Behind the nose of a robotic mower's hood, this dark front piece holds two distance sensors and a light strip. All positions are ahead of the drive axle, beside the middle, and above ground, in mm. The hood's outline at 211 high has corners (466, 0), (458, ±124) and (268, ±238), rounded by 1200, 40 and 130, and leans in 1° upward. A light guide hangs from 211 to 197, its inner face 5.6 inside that outline; an LED strip 8 wide and 1.6 thick must shine through it. From 289 ahead the guide slopes down to the nose band. The band's top is about 162 high, falling to 122 between 152 and 219 to the side. Panel bosses end at 208.3, at (440, 0), (408, ±127) and (351, ±162). Screws from below at (444, ±42) and (442, ±108) hang the bumper here, 35 N each. The sensors, 16 across, look ahead at ±81, 178 high. Sun and hose water; 40,000 a year.

One moulding can close the gap between light guide and nose band and carry everything behind it. ASA keeps its colour in the sun.

The visible face stands 4.5 mm inside the hood's outline and is 2.5 mm thick. Behind the light guide the wall steps in to 8 mm and becomes a 2.2 mm carrier for the LED strip. With the strip 1.6 mm thick, 0.8 mm of air remains to the guide. A slot 20 mm off the middle, which narrows upward from 5.7 to 4.6 mm, lets the strip's lead through.

On top the wall turns into a level shelf, 2.5 mm thick, with five holes under the panel's bosses. Four bosses, 8.7 mm across at the foot, reach down to the nose band and take the bumper's screws. They are cored from both ends, to avoid thick plastic, and webs tie them to the wall. These webs are 0.8 mm thick at the foot and grow with their draft to 1.5 mm at the top of the visible face, six tenths of its thickness. Webs of 1.6 mm at the foot would reach 2.3 mm there, nine tenths, and leave sink marks in front.

The lower edge follows the nose band, and the mould parts there. The sensors' 16 mm holes look ahead, across the mould's pull, so two slides form them.

CAD program (build123d, mm):

```python
"""Visor. Above its face it steps in behind the light guide, carries the LED strip, and ends in a shelf.

x runs toward the tail from the drive axle, so places ahead of it are negative; y runs to the mower's right, z up from the ground.
"""

import math
from build123d import *

DRAFT = 1  # degrees
FINE_DRAFT = 0.6  # on bosses, ribs and bores
SHUT_OFF = 4  # degrees, where the halves of a mould shut on each other
FAR = 400  # cutters reach so far to each side
PILOT_D = 3.3
CLEAR_D = 4.6
BOSS_D = 8.4
HOOD_PLAN = [(-466, 0, 1200), (-458, 124, 40), (-268, 238, 130), (-150, 242, 900), (183, 229, 26), (200, 130, 500), (209, 0, 700)]
BROW_Z = 211  # lower edge of the panel round the nose
KNEE_X, TIP_X = -289, -223  # the light strip bends down, and ends on the band
LIGHT_H = 14
LIGHT_RUN = 18
STRIP_LEAD_Y = 20
CARRIER_INSET, CARRIER_T = 8, 2.2  # the wall that the strip is stuck on
VISOR_INSET, TRIM_WALL = 4.5, 2.5
VISOR_TOP = BROW_Z - LIGHT_H
SHELF_INSET, SHELF_DROP = 33, TRIM_WALL + 0.2  # inner edge of the visor's hidden shelf, and its depth under the brow
SHELF_Z = BROW_Z - SHELF_DROP
LEDGE = [(0, 165.5, 0), (152, 165.5, 10), (219, 122, 30), (300, 122, 0)]  # top of the band seen from the front, at its tip
LEDGE_RISE = 0.8  # degrees toward the tail: the bumper's draft
SONAR_Y, SONAR_Z, SONAR_D = 81, 178, 16
VISOR_SCREWS = [(-440, 0), (-408, 127), (-351, 162)]
BUMPER_SCREWS = [(-444, 42), (-442, 108)]
HOOD_LEAD = 3


def slope(degrees):
    return math.tan(math.radians(degrees))


def both(points):
    """Each point and its twin on the left."""
    return [(p[0], side * p[1], *p[2:]) for p in points for side in ((1, -1) if p[1] else (1,))]


def whole(half):
    """A closed outline from its right half."""
    return half + [(x, -y, r) for x, y, r in half[::-1] if y]


def front_view(half):
    """A closed outline in (y, z) from its right half."""
    return half + [(-y, z, r) for y, z, r in half[::-1] if y]


def oblong(x, y, length, width, radius):
    return [(x + i * length / 2, y + k * width / 2, radius) for i, k in ((-1, -1), (1, -1), (1, 1), (-1, 1))]


def outline(corners, inset=0, least=0.5):
    """The wire through corners (x, y, radius), drawn `inset` inside them; no radius shrinks below `least`."""
    points = [Vector(c[0], c[1]) for c in corners]
    hand = math.copysign(1, sum(a.cross(b).Z for a, b in zip(points, points[1:] + points[:1])))
    bends = []
    for k, (at, corner) in enumerate(zip(points, corners)):
        come, go = (at - points[k - 1]).normalized(), (points[(k + 1) % len(points)] - at).normalized()
        turn = math.atan2(come.cross(go).Z, come.dot(go))
        at += Vector(0, 0, hand).cross(come + go) * (inset / (1 + come.dot(go)))
        if corner[2]:
            radius = max(corner[2] - inset * hand * math.copysign(1, turn), least)
            leg, bulge = radius * abs(math.tan(turn / 2)), radius * (1 / math.cos(turn / 2) - 1)
            bends.append((at - come * leg, at + (go - come).normalized() * bulge, at + go * leg))
        else:
            bends.append((at,))
    edges = []
    for bend, following in zip(bends, bends[1:] + bends[:1]):
        if len(bend) > 1:
            edges.append(Edge.make_three_point_arc(*bend))
        edges.append(Edge.make_line(bend[-1], following[0]))
    return Wire(edges)


def prism(corners, z0, z1, inset=0, draft=DRAFT, true_at=None, plane=Plane.XY, least=0.5):
    """A solid on an outline from z0 to z1 that narrows toward z1; it has the outline's size at `true_at`, or else at z0."""
    rate = math.copysign(1, z1 - z0) * slope(draft)
    ends = [plane.offset(z) * outline(corners, inset + rate * (z - (z0 if true_at is None else true_at)), least) for z in (z0, z1)]
    return Solid.make_loft(ends, ruled=True)


def across(corners, inset=0):
    """An outline in (x, z), drawn through the whole width."""
    return prism(corners, -FAR, FAR, inset, draft=0, plane=Plane.XZ)


def peg(at, d, z0, z1, draft=FINE_DRAFT):
    """A boss, or the core of a hole: d across at z0, and growing by its draft toward z1."""
    plane = Plane((at[0], at[1], z0), x_dir=(1, 0, 0), z_dir=(0, 0, z1 - z0))
    if not draft:
        return Solid.make_cylinder(d / 2, abs(z1 - z0), plane)
    return Solid.make_cone(d / 2, d / 2 + abs(z1 - z0) * slope(draft), abs(z1 - z0), plane)


def pilot(at, d, mouth, bottom):
    """The cored hole of a thread-forming screw."""
    return peg(at, d, mouth, bottom, -FINE_DRAFT)


def rib(a, b, tip, root, t=1.6, draft=FINE_DRAFT):
    """A rib from a to b in the plan, t thick at the height of its tip and growing toward its root."""
    a, b = Vector(*a[:2]), Vector(*b[:2])
    plane = Plane((a + b) / 2, x_dir=b - a, z_dir=(0, 0, 1))
    return prism(oblong(0, 0, (b - a).length, t, 0), root, tip, draft=draft, true_at=tip, plane=plane)


def cut(*tools):
    add(list(tools), mode=Mode.SUBTRACT)


def hood_wall(inset, z0=40, z1=320):
    return prism(whole(HOOD_PLAN), z0, z1, inset, true_at=BROW_Z)


def under_brow(drop=0, run=0, knee_r=30):
    """All that lies under and ahead of the panel's front edge, or of a line `drop` below and `run` ahead of it."""
    fall = (BROW_Z - LEDGE[-1][1]) / (TIP_X - KNEE_X)
    return across([(-600, BROW_Z - drop, 0), (KNEE_X - run + drop / fall, BROW_Z - drop, knee_r), (KNEE_X - run + BROW_Z / fall, 0, 0), (-600, 0, 0)])


def ledge(depth=0):
    """All that lies under the top of the nose band, or `depth` below it."""
    section = Plane.YZ.offset(TIP_X) * outline(front_view(LEDGE[1:] + [(LEDGE[-1][0], -20, 0)]), depth)
    way = Vector(1, 0, slope(LEDGE_RISE))
    return Solid.extrude(Face(section).translate(way * -FAR), way * 2 * FAR)


def ledge_height(x, y, depth=0):
    """On the ledge's level parts, ahead of the ramp or beside it."""
    return LEDGE[0 if abs(y) < LEDGE[1][0] else -1][1] + (x - TIP_X) * slope(LEDGE_RISE) - depth


def behind(x):
    return Solid.make_box(2 * FAR, 2 * FAR, 2 * FAR, Plane((x, -FAR, -FAR / 4)))


def under_light(lift=0):
    return under_brow(LIGHT_H - lift, LIGHT_RUN - lift, 34)


def under_line(drop):
    """All that lies under a line within the light band, `drop` from its upper edge."""
    return under_brow(drop, drop * LIGHT_RUN / LIGHT_H, 32)


def strip_lead_slot():
    foot, top = VISOR_TOP - 5, SHELF_Z - TRIM_WALL - 0.5
    front = prism(whole(HOOD_PLAN), foot - 1, top + 1, CARRIER_INSET - 0.3, SHUT_OFF, true_at=top)
    return prism(oblong(HOOD_PLAN[0][0] + 10, STRIP_LEAD_Y, 20, HOOD_LEAD + 3, 0), foot, top, draft=3) & front


def sonar_places():
    """On the visor's inner face, looking ahead."""
    face = hood_wall(VISOR_INSET + TRIM_WALL).find_intersection_points(Axis((-600, SONAR_Y - SONAR_D / 2, SONAR_Z), (1, 0, 0)))[0][0]
    return [Plane((face.X, y, SONAR_Z), x_dir=(0, 1, 0), z_dir=(-1, 0, 0)).location for y in (SONAR_Y, -SONAR_Y)]


shelf, inside = SHELF_Z - TRIM_WALL, CARRIER_INSET + CARRIER_T
with BuildPart() as visor:
    add(hood_wall(VISOR_INSET) & under_light())
    add(hood_wall(CARRIER_INSET) & under_line(SHELF_DROP))
    cut(hood_wall(VISOR_INSET + TRIM_WALL) & under_light(-TRIM_WALL), hood_wall(inside, z1=shelf), hood_wall(SHELF_INSET))
    cut(hood_wall(inside) & behind(VISOR_SCREWS[-1][0] + 14), strip_lead_slot())
    for x, y in both(BUMPER_SCREWS):  # a web ties each boss to the wall, thin so that no sink mark shows in front
        web = rib((x - 3, y), (x - 20, y), ledge_height(x, y, 1), shelf + 1, 0.8)
        add([peg((x, y), BOSS_D, 150, shelf + 1), web & hood_wall(inside - 1), web & hood_wall(VISOR_INSET + 1, z1=VISOR_TOP - 1)])
    cut(ledge())
    for p in both(BUMPER_SCREWS):  # cored from both ends
        foot = ledge_height(*p)
        cut(pilot(p, PILOT_D, foot - 1, foot + 19), peg(p, PILOT_D, foot + 21, SHELF_Z + 1))
    cut(*[peg(p, CLEAR_D, shelf - 1, SHELF_Z, draft=0) for p in both(VISOR_SCREWS)])
    cut(*[place * peg((0, 0), SONAR_D, -4, 10, draft=0) for place in sonar_places()])

result = visor.part
```
